Cooling water must reach the back of a welding cap through the middle of a hollow electrode shank and come back round the outside. Measured rearward from the shank's front end, the shank's bore is 6.5 mm. At 176 to 179.5 mm, a copper wall with a 4.55 mm hole divides the return chamber from the supply way behind it. Design the inner tube for 4 L/min from a 4 bar supply. Caps are twisted off often, which leaves the shank's end bare, and the whole electrode moves at up to 500 mm/s. The yearly number is 200.

The tube shares a 6.5 mm bore with the returning water. An outside of 4.5 mm leaves a 1 mm gap all round, or 17 mm², and fits the hole in the wall. With a wall of only 0.3 mm the inside is 3.9 mm, or 12 mm². At 4 L/min the water runs at 5.6 m/s there and loses about 0.2 bar to friction, little out of 4 bar.

It is 179 mm long. The front end is flush with the shank, so nothing sticks out to be bent when a cap is off. The rear end passes 3 mm into the wall and stops 0.5 mm before the supply way, so it doesn't narrow it.

Copper tube is simply cut to length and deburred. It can be soft-soldered into the copper wall, which is enough, since the joint only divides supply from return and a slight leak there stays inside.

CAD program (CadQuery, mm):

```python
"""Long water tube."""

import cadquery as cq

WELD_X = 20  # where the caps meet
TUBE_D = 4.5
TUBE_WALL = 0.3
RISER_X = 216
CAP_L = 23
CAP_TAPER_L = 10.5
MOVING_TUBE_X = (WELD_X + CAP_L - CAP_TAPER_L + 0.5, RISER_X - 4)


def water_tube(x0, x1):
    return cq.Workplane("XY").circle(TUBE_D / 2).circle(TUBE_D / 2 - TUBE_WALL).extrude(x1 - x0)


result = water_tube(*MOVING_TUBE_X)
```
